We need the guide for the left edge of the hatch shutter in a laser marking cabinet, ten a year. Measure x leftwards from the cabinet's centre plane, y inwards from the front plate's outer face, z from the floor.

- Shutter: 3 mm coated steel, 7 kg, front face at y 28, edge at x 259. The welded frame can shift it 2 mm either way. It runs dry at 400 mm/s; its foot travels from z 828 to 1,113.
- Post: face at x 279, M5 threads at y 16, z 800, 1,250 and 1,500.
- Front plate: 2 mm thick, held to this part by M4 screws at x 257, z 1,220 and 1,570.
- Upper panel: its foot hangs at y 20 to 22, down to z 1,590 and out to x 264.5. Keep it off the shutter's tag, whose face is at y 24.
- Room: deck at z 700, a baffle's edge at x 248.5.

The shutter slides dry on this part, so it is acetal. At ten a year it is milled from bar, 30 x 40 mm and 896.5 long.

The groove is 4 mm wide for the 3 mm sheet and 12 deep. The edge enters it by 10 mm, which leaves 2 mm for the frame's shift one way and still 8 mm of hold the other way.

Three counterbores, 10 deep, sink the M5 heads 5 mm below the inner face. The front face has two M4 threads, 12 deep, for the front plate.

At the top, the front 20.5 mm is cut down by 7.5 mm. The rest stands up behind the upper panel's foot, at y 22.5. If the panel is pushed in, it touches this step after 0.5 mm, still 1.5 mm short of the passing tag.

The part in CadQuery (millimetres):

```python
"""Left guide. Here x counts to the right, so the part lies at negative x; y and z are the brief's."""

import math
import cadquery as cq

PITCH = {3: 0.5, 4: 0.7, 5: 0.8, 6: 1, 8: 1, 10: 1, 16: 2, 20: 1.5, 32: 1.5}
CLEAR = {3: 3.4, 4: 4.5, 5: 5.5, 6: 6.6}
COUNTERBORE = {3: 6.5, 4: 8, 5: 10, 6: 11}

HOOD_Z = 1600
DECK_Z = 700
SHEET = 2
TUBE_W = 80
POST_X = 319
CROSS_HALF = POST_X - TUBE_W / 2
RECESS_Y = 20
GUIDE_IN = 249
GUIDE_DEEP = 40
GROOVE_DEEP = 12
SHUTTER_Y = 28
SHUTTER_T = 3
LAP_Z = HOOD_Z - 10
GUIDE_STEP_Y, GUIDE_TOP = RECESS_Y + SHEET + 0.5, LAP_Z + 7  # the step keeps the upper panel's foot off the shutter's tag
JAMB_BOLTS = [(-257, z) for z in (1220, 1570)]  # M4 x 12, at x, z
GUIDE_BOLTS = [(16, z) for z in (800, 1250, 1500)]  # M5 x 30, at y, z


def thread_depth(d, length, grip):
    return math.ceil(length - grip + 1.5 * PITCH[d])


jamb_depth = thread_depth(4, 12, SHEET)

# The guide's section, with the shutter's groove in its inner side
guide = (
    cq.Workplane("XY", origin=(0, 0, DECK_Z + 0.5))
    .polyline([
        (-CROSS_HALF, SHEET),
        (-GUIDE_IN, SHEET),
        (-GUIDE_IN, SHUTTER_Y - 0.5),
        (-GUIDE_IN - GROOVE_DEEP, SHUTTER_Y - 0.5),
        (-GUIDE_IN - GROOVE_DEEP, SHUTTER_Y + SHUTTER_T + 0.5),
        (-GUIDE_IN, SHUTTER_Y + SHUTTER_T + 0.5),
        (-GUIDE_IN, SHEET + GUIDE_DEEP),
        (-CROSS_HALF, SHEET + GUIDE_DEEP),
    ])
    .close()
    .extrude(GUIDE_TOP - DECK_Z - 0.5)
)

# The step at the top
step = (
    cq.Workplane("XY", origin=(-CROSS_HALF, SHEET, LAP_Z - 0.5))
    .box(CROSS_HALF - GUIDE_IN, GUIDE_STEP_Y - SHEET, GUIDE_TOP - LAP_Z + 0.5, centered=False)
)

result = (
    guide.cut(step)
    # Counterbored clearance holes for the guide's screws
    .copyWorkplane(cq.Workplane("YZ", origin=(-GUIDE_IN, 0, 0)))
    .pushPoints(GUIDE_BOLTS)
    .cboreHole(CLEAR[5], COUNTERBORE[5], 10)
    # Blind threads for the jamb's screws
    .copyWorkplane(cq.Workplane("XZ", origin=(0, SHEET, 0)))
    .pushPoints(JAMB_BOLTS)
    .hole(4, jamb_depth)
    .pushPoints(JAMB_BOLTS)
    .hole(4 - PITCH[4], jamb_depth + 2 * PITCH[4])
)
```
